This is the last piece of a robot arm: the torch bolts to it, and small electronics sit inside. Heights count down from its seam with the last joint.

- Above: a Ø76 socket, 13.5 deep, rim Ø84, with eight M3 radial screws 8.5 mm inside, the first at 22.5°, and Ø4 dowels at 0° and 90°.
- Below, at 53 mm: an ISO 9409-1-50-4-M6 face, its pin hole at 0°.
- Inside: a Ø62 circuit board, its underside at 7 mm, on three M3 standoffs on Ø52, the first at 90°.
- Six lamps at 3.5 mm, evenly spaced from 0°, shine outward, through a lens ring of Ø80 bore that covers the first 7 mm.
- At 27 mm: an M8 × 0.75 button at 42° and an M10 × 0.75 socket at 270°.
- Peak moment 36 N m.
- Bare metal, as tools are changed often; 400 yearly.

Nearly every surface here is a fit, a thread or a flat, so a casting would save little. I turn and mill it from 6061-T6 and leave it bare.

The body is Ø81 with a Ø65 room inside, which leaves an 8 mm wall. The flats for button and socket still leave 5 and 6.5 mm of thread. The floor lies 37 mm below the seam, so stock standoffs 30 mm long put the board at its height. Between floor and tool recess 10 mm of metal remains.

The tool's M6 threads are 9 mm deep. At 36 N m the worst screw pulls 36 / 0.05 = 720 N. Their drill holes end 4 mm short of the room, which keeps dirt out.

The lens ring's seat is Ø79.9. Six Ø5.5 holes pass through it, level with the lamps. The spigot above is Ø75.9, so the ring slips over it.

The model, in FreeCAD:

```python
"""Tool flange."""

import FreeCAD as App
import Part
from FreeCAD import Vector

SLIP = 0.04  # off the shaft of a pilot
SPIGOT_SLIP = 0.1  # off the spigots between the links, H8/f8
RUNNING_GAP = 0.5  # between the spigot's end and the socket's floor
LEAD = 0.5  # lead-in chamfer
EDGE = 0.3  # broken edge
SEAM_EDGE = 1  # chamfer on the spigot's end
BAND_LIP = 1  # keeps a band in its groove
PITCH = {2: 0.4, 2.5: 0.45, 3: 0.5, 4: 0.7, 5: 0.8, 6: 1, 8: 0.75, 10: 0.75}  # M8 and M10 are the fine threads of button and socket
TAP_DRILL = {2: 1.6, 2.5: 2.05, 3: 2.5, 4: 3.3, 5: 4.2, 6: 5, 8: 7.2, 10: 9.2}
SUNK_BELOW = 0.25  # countersunk heads and dowels under the floor of the band's groove
SEAM_DOWEL = 4
SEAM_DOWEL_ANGLES = (0, 90)
DOWEL_GRIP, DOWEL_VENT = 0.03, 2.5  # a seam's dowels are pressed into the spigot, down to a step over a vent


class Seam:
    """A spigot in a socket, clocked by two radial dowels and held by radial countersunk screws. Flange sealant closes the shoulder, a black band the screws."""

    def __init__(self, d, rim, band, groove, spigot, bore, screw, screws, dowel_length=8):
        self.d = d
        self.rim = rim  # from the seam to the band
        self.band = band
        self.groove = groove
        self.spigot = spigot
        self.bore = bore  # inside the spigot
        self.screw = screw
        self.screws = screws
        self.dowel_length = dowel_length

    screws_at = property(lambda s: s.rim + s.band / 2)
    depth = property(lambda s: s.rim + s.band + BAND_LIP)
    spigot_length = property(lambda s: s.depth - RUNNING_GAP)
    heads_r = property(lambda s: s.d / 2 - s.groove - SUNK_BELOW)
    dowel_depth = property(lambda s: s.spigot / 2 - s.heads_r + s.dowel_length)  # in the spigot


SMALL_SEAM = Seam(d=84, rim=4.5, band=8, groove=1, spigot=76, bore=65, screw=3, screws=8, dowel_length=6)
PILLAR = 3
PILLAR_STUD = 6
TOOL_D, TOOL_BODY, TOOL_EDGE, TOOL_LENGTH = 81, 46, 3, 53
TOOL_BOSS, TOOL_RECESS, TOOL_RECESS_DEPTH, TOOL_CIRCLE, TOOL_SCREW, TOOL_THREAD, TOOL_PIN, TOOL_PIN_DEPTH = 63, 31.5, 6, 50, 6, 9, 6, 8
STATUS_SEAT = 80
STATUS_WIDE = 7
LIGHT_HOLE, LIGHT_HOLES = 5.5, 6
TOOL_FLOOR = 37
TOOL_BOARD_CIRCLE = 52
FITTINGS_Z = 27  # button and socket, below the seam
BUTTON_ANGLE, BUTTON_FLAT, BUTTON_FLAT_WIDE, BUTTON_THREAD = 42, 37.5, 24, 8
SOCKET_ANGLE, SOCKET_FLAT, SOCKET_FLAT_WIDE, SOCKET_THREAD = 270, 39, 16, 10
FITTING_THREAD = 8


def section(*corners):
    """Half section of a round piece, from corners (r, z) or (r, z, chamfer)."""
    points = []
    for before, corner, after in zip(corners[-1:] + corners[:-1], corners, corners[1:] + corners[:1]):
        here = Vector(corner[0], 0, corner[1])
        if len(corner) > 2:
            for other in (before, after):
                along = (Vector(other[0], 0, other[1]) - here).normalize()
                points.append(here + along * corner[2])
        else:
            points.append(here)
    return Part.Face(Part.makePolygon(points + points[:1]))


def turn(axis, angle):
    return App.Placement(Vector(0, 0, 0), App.Rotation(axis, angle))


def move(x, y, z):
    return App.Placement(Vector(x, y, z), App.Rotation())


def circle_of(diameter, count, z=0, start=0):
    """Places on a bolt circle."""
    return [turn(Vector(0, 0, 1), start + 360 * k / count) * move(diameter / 2, 0, z) for k in range(count)]


def radial(r, z, angle):
    """A place on a round wall, with its z pointing outward."""
    return turn(Vector(0, 0, 1), angle) * move(r, 0, z) * turn(Vector(0, 1, 0), 90)


def placed(shape, at):
    return shape.transformed(at.toMatrix())


def drill(radius, depth):
    """A cylinder from z = 0 down."""
    return Part.makeCylinder(radius, depth, Vector(0, 0, -depth))


def blind_thread(size, depth):
    """What a blind tapped hole takes away, from z = 0 down."""
    return drill(size / 2, depth).fuse(drill(TAP_DRILL[size] / 2, depth + 3 * PITCH[size])).removeSplitter()


FLIP = turn(Vector(1, 0, 0), 180)


def seam_places(s, r):
    """The radial screws of a seam that lies on z = 0 with its spigot pointing up."""
    return [radial(r, s.screws_at, 360 * (k + 0.5) / s.screws) for k in range(s.screws)]


def seam_dowel_places(s, r):
    return [radial(r, s.screws_at, angle) for angle in SEAM_DOWEL_ANGLES]


def spigot_corners(s, z):
    """The outside of a spigot whose shoulder is at z, and its end."""
    r = (s.spigot - SPIGOT_SLIP) / 2
    return ((s.d / 2, z, SEAM_EDGE), (r, z), (r, z + s.spigot_length, SEAM_EDGE))


def spigot_holes(s):
    through = (s.spigot - s.bore) / 2 + 1
    holes = [placed(drill(s.screw / 2, through), at) for at in seam_places(s, s.spigot / 2)]
    dowel = drill((SEAM_DOWEL - DOWEL_GRIP) / 2, s.dowel_depth)
    dowel = dowel.fuse(drill(SEAM_DOWEL / 2 - 0.1, s.dowel_depth + 0.5))
    dowel = dowel.fuse(drill(DOWEL_VENT / 2, through)).removeSplitter()
    holes += [placed(dowel, at) for at in seam_dowel_places(s, s.spigot / 2)]
    return holes


BUTTON = radial(BUTTON_FLAT, -FITTINGS_Z, BUTTON_ANGLE)
TOOL_SOCKET = radial(SOCKET_FLAT, -FITTINGS_Z, SOCKET_ANGLE)
TOOL_THREADS = circle_of(TOOL_CIRCLE, 4, -TOOL_LENGTH, 45)
TOOL_PIN_PLACE = move(TOOL_CIRCLE / 2, 0, -TOOL_LENGTH)
LIGHT_PLACES = [radial(STATUS_SEAT / 2, -STATUS_WIDE / 2, 360 * k / LIGHT_HOLES) for k in range(LIGHT_HOLES)]


def tool_board_places(z):
    return circle_of(TOOL_BOARD_CIRCLE, 3, z, 90)


def tool_flange_section():
    s, seat, recess = SMALL_SEAM, (STATUS_SEAT - 0.1) / 2, TOOL_RECESS_DEPTH - TOOL_LENGTH
    return section(
        (0, recess), (TOOL_RECESS / 2, recess), (TOOL_RECESS / 2, -TOOL_LENGTH, LEAD), ((TOOL_BOSS - SLIP) / 2, -TOOL_LENGTH, LEAD), ((TOOL_BOSS - SLIP) / 2, -TOOL_BODY),
        (TOOL_D / 2, -TOOL_BODY, TOOL_EDGE), (TOOL_D / 2, -STATUS_WIDE - 5.5), (s.d / 2, -STATUS_WIDE - 4), (s.d / 2, -STATUS_WIDE, EDGE), (seat, -STATUS_WIDE), (seat, 0, EDGE),
        *spigot_corners(s, 0)[1:], (s.bore / 2, s.spigot_length, EDGE), (s.bore / 2, -TOOL_FLOOR), (0, -TOOL_FLOOR))


part = tool_flange_section().revolve(Vector(0, 0, 0), Vector(0, 0, 1), 360)

holes = [placed(blind_thread(TOOL_SCREW, TOOL_THREAD), at * FLIP) for at in TOOL_THREADS]
holes.append(placed(drill(TOOL_PIN / 2, TOOL_PIN_DEPTH), TOOL_PIN_PLACE * FLIP))
holes += [placed(blind_thread(PILLAR, PILLAR_STUD + 1), at) for at in tool_board_places(-TOOL_FLOOR)]
part = part.cut(holes)

for at, wide, thread in ((BUTTON, BUTTON_FLAT_WIDE, BUTTON_THREAD), (TOOL_SOCKET, SOCKET_FLAT_WIDE, SOCKET_THREAD)):
    flat = Part.makeBox(wide, TOOL_D, TOOL_D, Vector(-wide / 2, -TOOL_D / 2, 0))
    part = part.cut(placed(flat, at))
    part = part.cut(placed(drill(thread / 2, FITTING_THREAD + 1), at))

light_hole = drill(LIGHT_HOLE / 2, (STATUS_SEAT - SMALL_SEAM.bore) / 2 + 1)
part = part.cut([placed(light_hole, at) for at in LIGHT_PLACES])
part = part.cut(spigot_holes(SMALL_SEAM))

result = part.removeSplitter()
Part.show(result)
```
